Design the streamlined end for an underwater thruster's motor pod. Water flows past it both ways at up to 1.4 m/s, fresh or salt, to 10 m depth.

- The pod is a 90 mm cylinder. Measure everything from its flat end face.
- A spigot 78 mm across stands 12 mm out of that face. Two M4 threads point outward from it, opposite each other, 6 mm from the face and 90 degrees from the outboard direction.
- The motor is already sealed, so this piece need not be watertight. Its hollow will be filled with poured foam to keep the trim constant with depth.
- A collar round the pod ends 118 mm back from the face; stay clear of it.
- The piece carries a skeg on its outboard side.
- Stay within 150 mm of the pod's axis, so that the propeller guard remains the widest point.
- Loads are water drag and knocks in handling. Two are needed a year.

Two pieces a year don't pay for a mould, and a hollow double-curved shell is slow to machine, so it is printed in PA12 powder and painted.

The outside continues the pod's 90 mm for 14 mm, past the spigot, and then closes as a half ellipse with its tip 102 mm from the joint. The bore is 78.5 mm, 0.25 mm a side over the spigot. That leaves a 5.75 mm wall at the screws and 4 mm at the tip, stout enough for knocks. Two plain 4.5 mm holes take the M4 screws. The hollow is open at the joint, so foam can be poured in with the piece standing on its tip.

A skeg is printed in one with the shell. It reaches 133 mm from the axis and thins from about 9 mm at the shell to 4 mm. It sweeps back 91 mm over the motor's case, 27 mm short of the collar, and stands 0.4 mm off the case so that it doesn't rub.

The model, in build123d:

```python
"""Pod nose. The pod's bullet end with its skeg.

z runs along the pod toward the tip, with the pod's flat end face at z = 180; +x is outboard.
"""

import math
from typing import NamedTuple
from build123d import *

POD_R = 45
POD_SPIGOT, POD_BELL_END, POD_TIP = 12, 180, 282
NOSE_SPIGOT_R, POD_NOSE_WALL = 39, 4
SKEG_ROWS = ((28, 146, 252, 10), (80, 119, 184, 7), (133, 89, 113, 4))
CLEARANCE = {3: 3.4, 4: 4.5, 5: 5.5, 6: 6.6, 8: 9}
DRILL_POINT = 0.3  # height of a 118 degree point, in diameters
HUNG = (Align.CENTER, Align.CENTER, Align.MAX)


class Holes(NamedTuple):
    """Like holes, drilled along one way. With a pitch they are tapped at d; blind ones are drilled on past the thread."""

    points: list
    along: Vector
    d: float
    depth: float
    pitch: float = 0
    blind: bool = False
    sink: float = 0
    flat: bool = False
    reamed: bool = False

    @property
    def core(self):
        steps = 20 if self.d - self.pitch <= 13 else 4  # stock drills in a millimetre
        return round((self.d - self.pitch) * steps) / steps

    @property
    def core_depth(self):
        return self.depth + 3 * self.pitch


def clear(points, along, m, depth):
    return Holes(points, along, CLEARANCE[m], depth)


def drill(*groups):
    """Cuts the holes from the part being built."""
    for h in groups:
        mouths = [Location(Plane(p, z_dir=-h.along)) for p in h.points]
        with Locations(*mouths):
            Cylinder(h.d / 2, h.depth, align=HUNG, mode=Mode.SUBTRACT)
            if h.sink:
                Cone(0, h.sink / 2, h.sink / 2, align=HUNG, mode=Mode.SUBTRACT)
            if h.blind:
                Cylinder(h.core / 2, h.core_depth, align=HUNG, mode=Mode.SUBTRACT)
                with Locations((0, 0, -h.core_depth)):
                    Cone(0, h.core / 2, DRILL_POINT * h.core, align=HUNG, mode=Mode.SUBTRACT)


def polar(r, angle, z=0.0):
    return Vector(r * math.cos(math.radians(angle)), r * math.sin(math.radians(angle)), z)


def radial(kind, r, z, angles, *sizes, **more):
    """Holes that point at the z axis."""
    return [kind([polar(r, a, z)], -polar(1, a), *sizes, **more) for a in angles]


BRUSH_BELL_END = POD_BELL_END + POD_SPIGOT
POD_NOSE_SCREW_Z = POD_BELL_END + POD_SPIGOT / 2
POD_NOSE_WAIST, POD_NOSE_BORE_R = BRUSH_BELL_END + 2, NOSE_SPIGOT_R + 0.25
POD_NOSE_HOLES = radial(clear, POD_R, POD_NOSE_SCREW_Z, (90, 270), 4, POD_R - NOSE_SPIGOT_R + 1)

with BuildPart() as nose:
    for x, trailing, leading, thick in SKEG_ROWS:
        with BuildSketch(Plane.YZ.offset(x)):
            with Locations((0, (trailing + leading) / 2)):
                Ellipse((leading - trailing) / 2, thick / 2, rotation=90)
    loft()
    with Locations((0, 0, POD_BELL_END)):
        Cylinder(POD_R + 0.4, POD_BELL_END, align=HUNG, mode=Mode.SUBTRACT)
    for r, tip, mode in ((POD_R, POD_TIP, Mode.ADD), (POD_NOSE_BORE_R, POD_TIP - POD_NOSE_WALL, Mode.SUBTRACT)):
        with BuildSketch(Plane.XZ):
            with Locations((0, POD_NOSE_WAIST)):
                Ellipse(r, tip - POD_NOSE_WAIST)
                Rectangle(r, POD_TIP, align=(Align.MIN, Align.MIN), mode=Mode.INTERSECT)
                Rectangle(r, POD_NOSE_WAIST - POD_BELL_END, align=(Align.MIN, Align.MAX))
        revolve(axis=Axis.Z, revolution_arc=360, mode=mode)
    drill(*POD_NOSE_HOLES)

result = nose.part
```
